- Closes a router's cabinet from below and covers the lower edge of its panels.
- Datum: the middle of the cabinet, at the underside of the bottom rails of its welded frame. The frame's legs, 100 mm square, reach 53.5 mm below it with their caster plates. It goes on from below, after the frame is complete.
- The panels' outer faces are 800 mm apart across and 1,310 mm lengthwise, with corners cut off by 20 x 20 mm. They begin 6.5 mm above the datum.
- M5 threads in the frame, 28.5 mm up, on each long side at 45 mm to the rear and at 575 and 599 mm to front and rear.
- Four caster plates, 110 x 110 mm, must pass through, centred 318.5 mm across and 585 mm lengthwise.
- Cooling air enters here for the electrics on the left and the radiator on the right.
- A burst tank spills up to 14 litres, which must not stand inside.
- It carries only itself. 300 a year.

This is a large, unloaded cover, so it is one sheet of 1.5 mm DC01, laser-cut and folded. No press tool is justified for 300.

The floor is an eight-sided pan whose rim turns up 60 mm and laps outside the panels. Water running down a panel meets the rim, so the slots in the floor let it out again. The corner facets are folded from the ends of the front and rear walls.

Four openings of 114 mm pass the caster plates with 2 mm on each side. They leave a 7 mm gap round a 100 mm leg, which I accept.

Two fields of 14 slots, each 160 x 8 mm, feed air to the left and the right. Each field opens about 17,800 mm².

Ten holes of 7 mm for M5 screws allow for errors in the bends and the welded frame.

The rim is 802 x 1,312 mm inside, which gives it 1 mm of play over the panels on every side. At 800 x 1,310 mm, just as they are outside, it would have none. On each long side four coats of paint, of about 0.08 mm each, lie between frame and rim, so the pan would be some 0.6 mm too tight across, before any error of the frame. The play leaves some 1.4 mm across for that error, and the screws draw the long sides in.

The part in build123d (millimetres):

```python
"""Plinth."""

import math
from collections import defaultdict
from functools import cache
from itertools import pairwise, product as combinations
from build123d import *

RIGHT = Vector(1, 0, 0)
SIDES = (-1, 1)
CUT = Mode.SUBTRACT


def pair(half, middle=0):
    return (middle - half, middle + half)


def row(count, pitch, middle=0):
    return tuple(middle + pitch * (k - (count - 1) / 2) for k in range(count))


def grid(x, y, z=0):
    """Every combination of the given values, as points."""
    return [Vector(p) for p in combinations(*(v if isinstance(v, tuple) else (v,) for v in (x, y, z)))]


WIDE = {3: 4.5, 4: 5.5, 5: 7}  # across bends and on weldments
EDGE_BREAK = 0.3
SHEET = 1.5
SEAM = 0.2
RELIEF = 2.3
CABINET_X = 400
CABINET_Y = 655
FACET = 20
PLINTH_Z, PLINTH_H = 110, 60
PLINTH_PLAY = 1  # of the rim over the panels on every side, for paint and for errors of the welded frame
LOW_SCREW_Z = 140
END_SCREW_Y, SIDE_SCREW_Y, MID_SCREW_Y = 599, 575, 45
RETURN_AT = Vector(140, 0, 419)
LEG = 100
TUBE_W = 30
STAND_X = CABINET_X - SHEET
LEG_X = STAND_X - TUBE_W - LEG / 2
LEG_Y = 585
CASTER_PLATE = 110


def block(x, y, z, mode=Mode.ADD, on=Plane.XY):
    """A box between the given limits."""
    with Locations(on.location * Pos(sum(x) / 2, sum(y) / 2, sum(z) / 2)):
        Box(abs(x[1] - x[0]), abs(y[1] - y[0]), abs(z[1] - z[0]), mode=mode)


def rounds(points, way, d, span, mode=Mode.ADD):
    """Cylinders along way, over span from each point."""
    with Locations(*[Plane(Vector(p) + way * (sum(span) / 2), z_dir=way) for p in points]):
        Cylinder(d / 2, abs(span[1] - span[0]), mode=mode)


def holes(points, way, d, depth):
    """Holes in a face that looks along way."""
    rounds(points, way, d, (-depth, 0), CUT)


def outline(points, radius=0):
    with BuildSketch() as sketch:
        area = sum(a[0] * b[1] - a[1] * b[0] for a, b in pairwise([*points, points[0]]))
        Polygon(*(points if area > 0 else points[::-1]), align=None)
        if radius:
            fillet(sketch.vertices(), radius)
    return sketch.sketch


def oblong(x, y, radius=0):
    return outline([(x[0], y[0]), (x[1], y[0]), (x[1], y[1]), (x[0], y[1])], radius)


def symmetric(half):
    return [*half, *((-x, y) for x, y in reversed(half))]


def prism(sketch, z, mode=Mode.ADD, on=Plane.XY, taper=0):
    """Extrudes a sketch, or a list of them, between two heights."""
    faces = [on.offset(z[0]) * face for one in (sketch if isinstance(sketch, list) else [sketch]) for face in one.faces()]
    extrude(faces, amount=z[1] - z[0], taper=taper, mode=mode)


def flange(face, a, b, *legs, t=SHEET, relief=(0, 0)):
    """Folds legs (length, angle) from the edge a-b of the sheet on face, whose metal lies left of that edge.
    relief notches the bend at a and at b, for box corners. Gives the face of the last leg: x from b to a, y away from its bend."""
    a, b = face.from_local_coords(a), face.from_local_coords(b)
    width, edge = (a - b).length, Plane(b, x_dir=a - b, z_dir=face.z_dir)
    for length, angle in legs:
        centre = 2 * t if angle > 0 else -t
        setback, bend = abs(centre * math.tan(math.radians(angle / 2))), (relief[1], width - relief[0])
        block((0, width), (-setback, 0), (0, t), CUT, edge)
        for notch, span in zip(relief, ((bend[1], width + t + SEAM), (-t - SEAM, bend[0]))):
            if notch:
                block(span, (-setback - 1, 0), (0, t), CUT, edge)
        section = edge.location * (Plane.XZ.offset(setback) * oblong(bend, (0, t)))
        revolve(section, Axis(edge.from_local_coords((0, -setback, centre)), edge.x_dir * angle), abs(angle))
        face = Plane(edge.location * Rot(angle, 0, 0))
        block(bend, (setback, length), (0, t), on=face)
        if any(relief):
            block((0, width), (setback + 1, length), (0, t), on=face)
        edge, relief = Plane(face.location * Pos(0, length, 0)), (0, 0)
    return face


def faceted_wall(a, b, height):
    """A wall on the edge a-b, with a corner facet folded from each of its ends."""
    wall, width, facet = flange(Plane.XY, a, b, (height, 90), relief=(RELIEF, RELIEF)), math.dist(a, b), (FACET * math.sqrt(2) - 1.5, 45)
    flange(wall, (width, 2 * SHEET + 1), (width, height), facet)
    flange(wall, (0, height), (0, 2 * SHEET + 1), facet)


def break_edges(sheet, size):
    """Chamfers the cut edges on both sides of a sheet, all but its round holes and the inner seams of a pan's corners.
    With size 0 they stay as the laser leaves them."""
    if not size:
        return
    beside = defaultdict(list)
    for face in sheet.faces():
        for edge in face.edges():
            beside[edge].append(face)
    skin = list(sheet.faces().sort_by(SortBy.AREA)[-2:])
    for face in skin:  # both sides run on through the bends
        for edge in face.edges():
            skin += [other for other in beside[edge] if other not in skin and other.normal_at(edge @ 0.5).dot(face.normal_at(edge @ 0.5)) > 0.99]
    cut = [edge for edge, faces in beside.items() if not edge.is_closed and sum(face in skin for face in faces) == 1]
    upright = {edge: tuple(edge @ 0.5)[:2] for edge in ShapeList(cut).filter_by(Axis.Z)}
    seams = [edge for edge, p in upright.items() if any(SEAM < math.dist(p, q) < 2 * SEAM for q in upright.values())]
    for seam in seams:  # a seam runs on round a bend
        seams += [edge for edge in cut for u in (0, 1) for v in (0, 1) if edge @ u == seam @ v and abs((edge % u).dot(seam % v)) > 0.99 and edge not in seams]
    chamfer([edge for edge in cut if edge not in seams], size)


@cache
def make_plinth(edge=EDGE_BREAK):
    """The cabinet's floor pan; its rim laps the panels. z = 0 is the underside of the sheet, 1.5 mm below the brief's datum."""
    x, y = CABINET_X + PLINTH_PLAY + SHEET, CABINET_Y + PLINTH_PLAY + SHEET
    flat_x, flat_y = x - FACET, y - FACET
    with BuildPart() as pan:
        prism(outline(symmetric([(flat_x, -y), (x, -flat_y), (x, flat_y), (flat_x, y)])), (0, SHEET))
        for s in SIDES:
            flange(Plane.XY, (s * x, -s * flat_y), (s * x, s * flat_y), (PLINTH_H, 90), relief=(RELIEF, RELIEF))
            faceted_wall((s * flat_x, s * y), (-s * flat_x, s * y), PLINTH_H)
            holes(grid(s * x, (*pair(END_SCREW_Y), *pair(SIDE_SCREW_Y), MID_SCREW_Y), LOW_SCREW_Z - PLINTH_Z), RIGHT * s, WIDE[5], SHEET)
        prism([oblong(pair(CASTER_PLATE / 2 + 2, leg.X), pair(CASTER_PLATE / 2 + 2, leg.Y), 4) for leg in grid(pair(LEG_X), pair(LEG_Y))], (0, SHEET), CUT)
        prism([oblong(pair(80, p.X), pair(4, p.Y), 3) for p in grid((-260, RETURN_AT.X), row(14, 16, -380))], (0, SHEET), CUT)  # air comes in to each side, and a spill runs out
        break_edges(pan.part, edge)
    return pan.part


result = make_plinth()
```
